- Joins a robot arm's waist joint to its base and houses the arm's controller; 60 a year.
- Datum: mounting face z 0, waist axis.
- Base: six M5 threads on a 99 mm circle, first at 0°; 5 mm dowels at 30° and 150° on it, position within 0.05 mm. Leads rise through a 52 mm hole.
- Waist hub: 79.96 mm diameter, lower face z 60, top z 93. It has six radial M3 threads at z 86, the first at 30°; their screws must not stand out.
- The turning housing above, 88 mm across, starts at z 94.
- Controller board: 72 mm across, on three standoffs with M3 studs on a 62 mm circle at 60°, 180° and 300°.
- A cover with a 95 mm hole surrounds the foot at about z 70.
- Loads: 65 N m tipping, 107 N m peak twist.

All the main faces are round, so the foot is turned from 6061 bar, drilled in a jig and painted outside. Bores, holes and mounting face are masked: a coat 0.05 mm thick would more than fill the hub's 0.04 mm of play.

An 80 mm bore takes the hub, which rests on a 1 mm step at z 60. The outside matches the 88 mm housing, leaving a 4 mm wall and 3.5 mm to the cover. The foot ends at z 93.4, a 0.6 mm gap below the housing. In that wall 65 N m gives 65 000 / 21 200 mm³ = 3 MPa.

Six countersunk holes sink the radial screws. At peak twist each carries 107 / (6 × 0.04) = 446 N in shear.

Below the step a 78 mm bore clears the board, and a 5 mm floor holds its threads. The flange is 110 mm wide and 8 mm thick, so the M5 heads sit between barrel and rim. The dowel hole at 30° is reamed 0.03 mm loose. At 0.05 mm on position, the dowels' spacing in base and foot can differ by 0.1 mm, and two round holes would take up 0.03 mm at most. So the hole at 150° is a milled slot 5.03 mm wide and 5.5 mm long, pointing at the other hole, which leaves its dowel 0.25 mm each way.

The part in build123d (millimetres):

```python
"""Foot."""

import math
from dataclasses import dataclass
from build123d import *

SHOULDER_RISE = 172
J1_SEAM = 78
GAP = 0.6  # between links
FOOT_D, FOOT_FLANGE, FOOT_PCD, FOOT_FLOOR, FOOT_WAY_R = 110, 8, 99, 5, 26
CONTROLLER_PCD = 62


@dataclass(frozen=True)
class Cartridge:
    """One size of joint. Its z runs back from the output face."""

    size: int
    barrel: float  # housing, outside
    seat: float  # housing's bore, H7
    blend: float  # between the two barrels of a housing
    proud: float  # output face beyond the housing's seam
    radial: tuple  # six screws through the housing: thread, length, z
    bearing: tuple  # crossed roller bearing: outside, height, output ring
    output: tuple  # output screws: thread, length, circle, count
    web: float  # wall of the next link under those screws
    cup: tuple  # flexspline: pitch diameter, length to the circular spline, boss, boss thickness
    cup_screws: tuple  # thread, length, circle, count
    spline: tuple  # circular spline: width, pilot
    long_screws: tuple  # M3 through the reducer: length, circle, count
    motor: tuple  # outside, stack, stator bore, rotor bore, end winding
    ball: tuple  # rotor bearings: name, bore, outside
    seal: float  # shaft seal, outside
    tube: float  # wire tube, outside
    brake: tuple  # spring-applied: diameter, height, height under the standoffs, N m
    encoders: tuple  # outsides of the output's magnet ring and the motor's code disc; radii at which their chips read
    board: tuple  # name, diameter, middle hole, circle of its standoffs, angle of the notch for the brake's leads, angle of the first standoff
    hatch: tuple  # access hole in the next link: diameter, spacing of its cover's screws
    torque: tuple  # rated, peak at the output; the motor's own
    speed: float
    phase: tuple  # current, gauge of the three leads
    grams: tuple  # bearing rings (2), reducer parts (3), stator, rotor, brake and its disc

    @property
    def case_z(self):
        return self.bearing[1] + self.cup[1] + self.spline[0]

    @property
    def stack_z(self):
        return self.case_z + 12 + WASHER_ROOM

    @property
    def flange_z(self):
        return self.stack_z + self.motor[1] + self.motor[4] + 1

    @property
    def spigot_r(self):
        return self.motor[0] / 2 - 0.02

    @property
    def lip_z(self):
        return self.stack_z + self.motor[1] + 2

    @property
    def back_z(self):
        return self.flange_z + 3.5

    @property
    def encoder_z(self):
        return self.back_z + self.brake[1] + 0.5

    @property
    def board_z(self):
        return self.encoder_z + 6.5

    @property
    def ball_z(self):
        return self.case_z + 4.7 + WASHER_ROOM, self.back_z - BALL_W

    @property
    def disc_z(self):
        """From the brake disc's face to the end of its hub."""
        return (self.back_z + 1.1, self.encoder_z) if self is SMALL else (self.back_z + 1.65, self.back_z + 7.65)

    @property
    def lead_r(self):
        return self.motor[0] / 2 - 4


LARGE = Cartridge(size=20, barrel=88, seat=80, blend=19, proud=27, radial=(3, 10, 33), bearing=(70, 16, 50), output=(4, 12, 40, 12), web=7,
                  cup=(50.8, 21.3, 32, 4), cup_screws=(5, 10, 24, 8), spline=(7.5, 54), long_screws=(45, 62, 12), motor=(70, 13, 50, 40, 5),
                  ball=("6802", 15, 24), seal=21, tube=10, brake=(52, 11, 11, 1), encoders=(22, 34, 8.2, 14.5), board=("Joint board", 52, 11, 44, -30, 54), hatch=(52, 23),
                  torque=(60, 107, 0.9), speed=180, phase=(10.5, 16), grams=(150, 210, 130, 56, 70, 230, 80, 140, 16))
SMALL = Cartridge(size=14, barrel=57, seat=50, blend=5, proud=16, radial=(2.5, 8, 21), bearing=(50, 12, 34), output=(3, 10, 27, 6), web=5,
                  cup=(35.6, 12.5, 23, 3), cup_screws=(4, 8, 17, 6), spline=(6, 38), long_screws=(30, 44, 6), motor=(40, 12, 25.5, 17, 3.5),
                  ball=("6800", 10, 19), seal=15, tube=6, brake=(39, 2, 2, 0.3), encoders=(16, 26, 6.7, 10.7), board=("Wrist board", 44, 8, 34, -97, 53), hatch=(37, 17),
                  torque=(10, 28, 0.15), speed=225, phase=(2.8, 20), grams=(55, 72, 45, 14, 28, 78, 28, 11, 4))
BALL_W = 5
WASHER_ROOM = 0.7
DOWEL_SLIP = 0.03
FOOT_DOWEL = (5, 12)
FOOT_SLOT = 5.5  # length of the second dowel's slot
Z = Vector(0, 0, 1)
PITCH = {2: 0.4, 2.5: 0.45, 3: 0.5, 4: 0.7, 5: 0.8, 6: 1, 8: 1.25}
CLEAR = {2: 2.4, 2.5: 2.9, 3: 3.4, 4: 4.5, 5: 5.5, 6: 6.6, 8: 9}


@dataclass
class Drilling:
    """A drilled hole; depth is that of the full diameter."""

    at: Vector
    along: Vector
    d: float
    depth: float
    thread: float = 0
    thread_depth: float = 0
    sink: float = 0
    reamed: bool = False
    fine_pitch: float = 0


def tapped(spots, along, thread, depth):
    return [Drilling(Vector(p), along, thread - PITCH[thread], depth + 3 * PITCH[thread], thread, depth) for p in spots]


def cleared(spots, along, thread, depth, sunk=False):
    return [Drilling(Vector(p), along, CLEAR[thread], depth, sink=2.24 * thread * sunk) for p in spots]


def reamed(spots, along, d, depth):
    return [Drilling(Vector(p), along, d, depth, reamed=True) for p in spots]


def drills(holes):
    """What the drills, taps and countersinks take away."""
    cutters = []
    for h in holes:
        r, mouth = h.d / 2, (h.thread or h.d) / 2
        side = [(h.sink / 2 + 2, -2), (r, h.sink / 2 - r)] if h.sink else [(mouth, -0.5)]
        side += [(mouth, h.thread_depth), (r, h.thread_depth)] if h.thread else []
        section = [(0, side[0][1]), *side, (r, h.depth), (0, h.depth + 0.6 * r)]
        cutter = Solid.revolve(Face(Wire.make_polygon([(a, 0, b) for a, b in section])), 360, Axis.Z)
        cutters.append(cutter.moved(Plane(h.at, z_dir=h.along).location))
    return cutters


def circle(d, count, z=0, start=0):
    """Points of a bolt circle."""
    return [Vector(d / 2, 0, z).rotate(Axis.Z, start + 360 * k / count) for k in range(count)]


def spokes(d, z, plane=Plane.XY):
    """Six radial screws on diameter d: each one's place and its way inward."""
    return [(plane.from_local_coords(p), (plane.from_local_coords((0, 0, z)) - plane.from_local_coords(p)).normalized()) for p in circle(d, 6, z, 30)]


def polygon(points, plane=Plane.XY):
    """A face through corners (x, y) or (x, y, radius)."""
    face = Face(Wire.make_polygon([p[:2] for p in points]))
    for p in points:
        if len(p) > 2:
            face = face.fillet_2d(p[2], [face.vertices().sort_by_distance((*p[:2], 0))[0]])
    return (face if face.normal_at().Z > 0 else -face).moved(plane.location)


def chamfered(section):
    """A turned section (r, z) with each corner (r, z, chamfer) broken."""
    out = []
    for k, p in enumerate(section):
        for q in (section[k - 1], section[(k + 1) % len(section)]) if len(p) > 2 else ():
            share = p[2] / math.dist(p[:2], q[:2])
            out.append((p[0] + (q[0] - p[0]) * share, p[1] + (q[1] - p[1]) * share))
        out += [p] * (len(p) == 2)
    return out


def turned(section, holes=()):
    with BuildPart() as piece:
        revolve(polygon(chamfered(section), Plane.XZ), Axis.Z)
        if holes:
            add(drills(holes), mode=Mode.SUBTRACT)
    return piece.part


def dowel_pair(d, z=0):
    """Two dowels on a bolt circle, so placed that the pieces fit one way only."""
    return circle(d, 3, z, 30)[:2]


WAIST_HUB_SCREW_Z = 19
FOOT_H = SHOULDER_RISE - J1_SEAM - GAP
FOOT_OUTPUT_Z = SHOULDER_RISE - J1_SEAM - LARGE.proud


def radial_seats(c, z, plane=Plane.XY):
    """Countersunk holes whose heads lie just under the barrel's skin."""
    return [hole for at, way in spokes(c.barrel - 0.5, z, plane) for hole in cleared([at], way, c.radial[0], 5, sunk=True)]


def foot_drawing():
    r, seat, shoulder = LARGE.barrel / 2, LARGE.seat / 2, FOOT_OUTPUT_Z - LARGE.web
    section = [(FOOT_WAY_R, 0, 1), (FOOT_D / 2, 0, 0.5), (FOOT_D / 2, FOOT_FLANGE, 0.5), (r, FOOT_FLANGE), (r, FOOT_H, 0.5), (seat, FOOT_H, 0.5),
               (seat, shoulder), (seat - 1, shoulder), (seat - 1, FOOT_FLOOR), (FOOT_WAY_R, FOOT_FLOOR, 1)]
    holes = cleared(circle(FOOT_PCD, 6), Z, 5, FOOT_FLANGE + 0.5) + radial_seats(LARGE, FOOT_OUTPUT_Z + WAIST_HUB_SCREW_Z)
    holes += reamed(dowel_pair(FOOT_PCD)[:1], Z, FOOT_DOWEL[0] + DOWEL_SLIP, FOOT_FLANGE + 1)
    return section, holes + tapped(circle(CONTROLLER_PCD, 3, 0, 60), Z, 3, FOOT_FLOOR + 1)


def make_foot():
    """The second dowel's slot lies along x, toward the first, and takes up the error in their spacing."""
    with BuildPart() as foot:
        add(turned(*foot_drawing()))
        with BuildSketch():
            with Locations(dowel_pair(FOOT_PCD)[1]):
                SlotOverall(FOOT_SLOT, FOOT_DOWEL[0] + DOWEL_SLIP)
        extrude(amount=FOOT_FLANGE + 1, both=True, mode=Mode.SUBTRACT)
    return foot.part


result = make_foot()
```
